Two upright posts, 24.7 mm thick, keep a table's bed in place while it lifts by 25 mm, and each needs a housing on the base for a 25 × 32 × 20 mm bronze bush and a 32 mm wiper, 7 mm high with its lip, that keeps sawdust out. The housing stands on a 75 mm wide tube with M6 threads on a 43 mm square round a 30 mm hole; the post's lower end is 7 mm below this seat when the bed is down and 18 mm above it when up, and the plate that carries the post comes down to 83 mm over the seat, where 25 mm must stay free for a finger. A person leaning on the lane pushes one post sideways with up to 580 N, and 80 housings are needed a year.

Height is the main question. The finger gap allows 58 mm, and I use 55, which leaves 28 mm under the lowered plate. A tall housing holds the post close to its plate, so the post bends less.

The wiper lies flush with the top and the bush directly under it, from 28 to 48 mm over the seat. The raised post still reaches 10 mm below the bush. Both are pressed into one straight 32 mm bore, so one cut lines them up.

The push acts 28 mm over the flange: 580 × 28 = 16 N·m. In a 48 mm body that is 16,000 / 8700 = 2 N/mm², so S235 is ample. The body's size comes from the screws: it leaves their 10 mm heads 1.4 mm of room. The flange is 75 mm across, as wide as the tube, and 10 mm thick, with 7 mm holes so that the housing can be lined up with its post.

All but the four screw holes lies round one axis, so it is turned from bar, drilled and blackened.

CAD program (FreeCAD, mm):

```python
"""Guide housing."""

import FreeCAD as App
import Part
from FreeCAD import Vector

SIDES = (-1, 1)
WIDE = {5: 6, 6: 7, 10: 12}  # clearance holes between weldments
EDGE = 0.5
BUSH_D = 32
HOUSING_D, HOUSING_FLANGE, HOUSING_FLANGE_T, HOUSING_HOLES = 48, 75, 10, 43
HOUSING_H = 55  # the lowered bed leaves a finger 28 over it


def corners(a, b):
    return [(s * a / 2, t * b / 2) for s in SIDES for t in SIDES]


def end_edges(shape):
    circles = [e for e in shape.Edges if isinstance(e.Curve, Part.Circle)]
    levels = [e.Curve.Center.z for e in circles]
    ends = (min(levels), max(levels))
    return [e for e in circles if any(abs(e.Curve.Center.z - z) < 1e-4 for z in ends)]


flange = Part.makeCylinder(HOUSING_FLANGE / 2, HOUSING_FLANGE_T)
body = Part.makeCylinder(HOUSING_D / 2, HOUSING_H)
bore = Part.makeCylinder(BUSH_D / 2, HOUSING_H + 2, Vector(0, 0, -1))
housing = flange.fuse(body).cut(bore).removeSplitter()
housing = housing.makeChamfer(EDGE, end_edges(housing))

holes = [
    Part.makeCylinder(WIDE[6] / 2, HOUSING_FLANGE_T + 2, Vector(x, y, -1))
    for x, y in corners(HOUSING_HOLES, HOUSING_HOLES)
]
housing = housing.cut(holes)

result = housing
Part.show(result)
```
